Left wall of a small tracked robot, with that side's running gear. Five a year. Places: (x forward, z up), mm, from the ground midway between the axles.

- Drive: 40 mm barrel at (114.3, 70.65), four M4 screws on a 38 mm square.
- Idler: M8 axle at (-114.3, 63.65), sliding 8 forward, 2 back.
- Cross members, z 49 to 86: x -156 to -146, -57 to -47, 137.5 to 167.5, the last with a top that slopes from z 85.8 at the rear to 82.2 at the front. Shelf: x -47 to 72, z 76 to 86. M4 countersunk screws at (-151, 55), (-151, 74), (-52, 74), (152.5, 55), (152.5, 74), (-14, 81), (33, 81).
- Cover: rests at z 132 from x -134 to -50 and falls at 50 degrees behind. M3 screws at x -70, -149 and, through a 6 mm post leaning back 8 degrees, 122.

Belt pull 45 mm outside the inner face: idler 176 N, drive 138. A metal detector is near.

The detector rules out a metal wall, so I mill the plate from 10 mm PA6, which also takes threads. The idler's 176 N, 35 mm outside the outer face, makes 6.2 N m, spread over the clamped area round the slot.

Each cross member gets a pocket 2 mm deep with 0.1 mm of play a side, and up to 4 mm over the front one's sloping top, so that it is located before its screws go in. A round cutter leaves round corners, so 3 mm reliefs let the square ends seat. Seven countersunk holes keep the screw heads flush beside the track.

The barrel passes through a 40.2 mm hole, and its four screws are tapped right through the plate. The idler's slot is 8.5 mm wide with 10 mm of travel. The top edge is level, then follows the cover's rear slope round a 35 mm radius. A shallow socket, 6.2 mm across and tilted 8 degrees, locates the post, with an M3 thread 13 mm deep below it. The other two cover screws have the same thread.

The model, in CadQuery:

```python
"""Side plate left: drawn as the right one, with x forward from midway between the axles, y up from the ground and z outward from the inner face, then mirrored, so that x runs to the rear."""

import math
import cadquery as cq

PITCH = {2: 0.4, 3: 0.5, 4: 0.7, 5: 0.8, 6: 0.75, 8: 1.25}  # coarse, but for M6, which is fine
CLEAR = {2: 2.4, 3: 3.4, 4: 4.5, 8: 8.5}
SINK = {3: 6.8, 4: 9.1}  # for ISO 10642 heads
DRILL_POINT = 118
BELT_PITCH = 12.7
BELT_TEETH = 66
BELT_WEB = 1.4
RIB_HEIGHT = 2.3
WHEEL_TEETH = 30
WHEEL_D = 119.9
AXLE_X = (BELT_TEETH - WHEEL_TEETH) * BELT_PITCH / 4
AXLE_Z = WHEEL_D / 2 + BELT_WEB + RIB_HEIGHT
PLATE = 10
HULL_REAR, HULL_FRONT, HULL_BOTTOM, HULL_TOP = -160, 170, 44, 132
KNEE_X, KNEE_R, TAIL_ANGLE = -134, 35, 50
FLOOR = 5
FLOOR_Z = HULL_BOTTOM + FLOOR
SHELF_TOP, SHELF_FRONT = 86, 72
REAR_WALL_X, BULKHEAD_X = -151, -52
SEAT_X, SEAT_WIDTH = 152.5, 30
WALL_SCREW_Z, SHELF_SCREW_X = (55, 74), (-14, 33)
SHELF_REAR, SHELF_Z = BULKHEAD_X + PLATE / 2, SHELF_TOP - PLATE / 2
DADO, DADO_PLAY, DADO_RELIEF_D = 2, 0.1, 3
SLACK, TAKE_UP = 8, 2  # idler slot ahead of and behind the axle
GEARBOX_OFFSET = 7
BARREL_D = 40
HOUSING_SCREWS = [(x, GEARBOX_OFFSET + y) for x in (-19, 19) for y in (-19, 19)]
SHEET = 1
KINK_X = -50
DECK_ANGLE = 8
TAIL_SCREW = 24
COVER_SCREW_X = -70
POST_U = 170
POST_D = 6
POST_LENGTH = 26
POST_GAP = POST_U * math.tan(math.radians(DECK_ANGLE))


def spot(frame, x=0, y=0, z=0):
    return cq.Vector(*(frame * cq.Location((x, y, z))).toTuple()[0])


def heading(frame, x=0, y=0, z=1):
    return spot(frame, x, y, z) - spot(frame)


SIDES = (-1, 1)
DOWN = (0, 0, -1)
DECK = cq.Location((KINK_X, 0, HULL_TOP), (0, 1, 0), -DECK_ANGLE) * cq.Location((0, 0, SHEET))
TAIL = cq.Location((KNEE_X, 0, HULL_TOP), (0, 1, 0), -TAIL_ANGLE) * cq.Location((0, 0, SHEET))


def drilling(at, along, d, depth, tap=0, thread=0, sink=0, point=DRILL_POINT):
    """The cutter of a hole of diameter d and full depth; tapped to thread depth if tap is given, countersunk to sink."""
    r = d / 2
    mouth = max(tap / 2, r)
    profile = [(0, 0), (sink / 2, 0), (mouth, sink / 2 - mouth)] if sink else [(0, 0), (mouth, 0)]
    profile += [(mouth, thread), (r, thread)] if tap else []
    profile += [(r, depth), (0, depth + r / math.tan(math.radians(point / 2)))]
    cutter = cq.Workplane("XZ").polyline(profile).close().revolve(360, (0, 0, 0), (0, 1, 0))
    return cutter.val().moved(cq.Location(cq.Plane(origin=at, normal=along)))


def tapped(at, along, m, thread, through=False):
    """A blind hole is drilled three pitches past its thread; a through hole is tapped two pitches out of the far face."""
    thread += 2 * PITCH[m] * through
    return drilling(at, along, m - PITCH[m], thread + 3 * PITCH[m], m, thread)


def clearance(at, along, m, depth, sunk=False):
    return drilling(at, along, CLEAR[m], depth + 0.5, sink=SINK[m] if sunk else 0)


SIDE_OUTLINE = [
    (HULL_REAR, HULL_BOTTOM, 4), (HULL_FRONT, HULL_BOTTOM, 4), (HULL_FRONT, HULL_TOP, 18), (KNEE_X, HULL_TOP, KNEE_R),
    (HULL_REAR, HULL_TOP - (KNEE_X - HULL_REAR) * math.tan(math.radians(TAIL_ANGLE)), 20),
]
WALL_SCREWS = {REAR_WALL_X: WALL_SCREW_Z, BULKHEAD_X: WALL_SCREW_Z[1:], SEAT_X: WALL_SCREW_Z}
SIDE_SCREWS = [(x, z) for x, heights in WALL_SCREWS.items() for z in heights] + [(x, SHELF_Z) for x in SHELF_SCREW_X]
WALL_HEIGHT = SHELF_TOP - FLOOR_Z
DADO_PLACES = [((x, FLOOR_Z + WALL_HEIGHT / 2), (width, WALL_HEIGHT)) for x, width in ((REAR_WALL_X, PLATE), (BULKHEAD_X, PLATE), (SEAT_X, SEAT_WIDTH))]
DADO_PLACES += [(((SHELF_REAR + SHELF_FRONT) / 2, SHELF_Z), (SHELF_FRONT - SHELF_REAR, PLATE))]
DADOS = [(at, (length + 2 * DADO_PLAY, height + 2 * DADO_PLAY)) for at, (length, height) in DADO_PLACES]
DADO_RELIEFS = [(x + u * (length / 2 - 1), z + v * (height / 2 - 1)) for (x, z), (length, height) in DADOS for u in SIDES for v in SIDES]
COVER_FIXINGS = [
    (cq.Location((COVER_SCREW_X, 0, HULL_TOP + SHEET)), SHEET),
    (TAIL * cq.Location((-TAIL_SCREW, 0, 0)), SHEET),
    (DECK * cq.Location((POST_U, 0, 0)), SHEET + POST_LENGTH),
]
POST_SOCKET_D = POST_D + 0.2
BARREL_AT, BARREL_HOLE_D = (AXLE_X, AXLE_Z + GEARBOX_OFFSET), BARREL_D + 0.2


def edge(frame, z):
    """Place and direction of a hole down the top edge, from height z in the frame."""
    at, up = spot(frame, z=z), heading(frame)
    return (at.x, at.z, PLATE / 2), (-up.x, -up.z, 0)


def side_holes():
    """Holes of a side plate: the post's socket, those through its outer face, and those down its top edge."""
    outer = [clearance((x, z, PLATE), DOWN, 4, PLATE, sunk=True) for x, z in SIDE_SCREWS]
    outer += [tapped((AXLE_X + u, AXLE_Z + v, PLATE), DOWN, 4, PLATE, through=True) for u, v in HOUSING_SCREWS]
    socket = drilling(*edge(COVER_FIXINGS[2][0], 0.6 - SHEET - POST_GAP), POST_SOCKET_D, POST_LENGTH - POST_GAP + 0.6, point=180)
    return [socket] + outer + [tapped(*edge(frame, 0.3 - gap), 3, 13) for frame, gap in COVER_FIXINGS]


def make_side_plate_right():
    plate = cq.Workplane("XY").polyline([c[:2] for c in SIDE_OUTLINE]).close().extrude(PLATE)
    for x, y, radius in SIDE_OUTLINE:
        plate = plate.edges(cq.selectors.NearestToPointSelector((x, y, PLATE / 2))).fillet(radius)
    plate = plate.cut(cq.Workplane("XY").center(*BARREL_AT).circle(BARREL_HOLE_D / 2).extrude(PLATE))
    plate = plate.cut(
        cq.Workplane("XY")
        .center(-AXLE_X + (SLACK - TAKE_UP) / 2, AXLE_Z)
        .slot2D(SLACK + TAKE_UP + CLEAR[8], CLEAR[8])
        .extrude(PLATE)
    )
    for at, size in DADOS:
        plate = plate.cut(cq.Workplane("XY").center(*at).rect(*size).extrude(DADO))
    for at in DADO_RELIEFS:
        plate = plate.cut(cq.Workplane("XY").center(*at).circle(DADO_RELIEF_D / 2).extrude(DADO))
    for hole in side_holes():
        plate = plate.cut(cq.Workplane(obj=hole))
    return plate


result = make_side_plate_right().mirror("YZ")
```
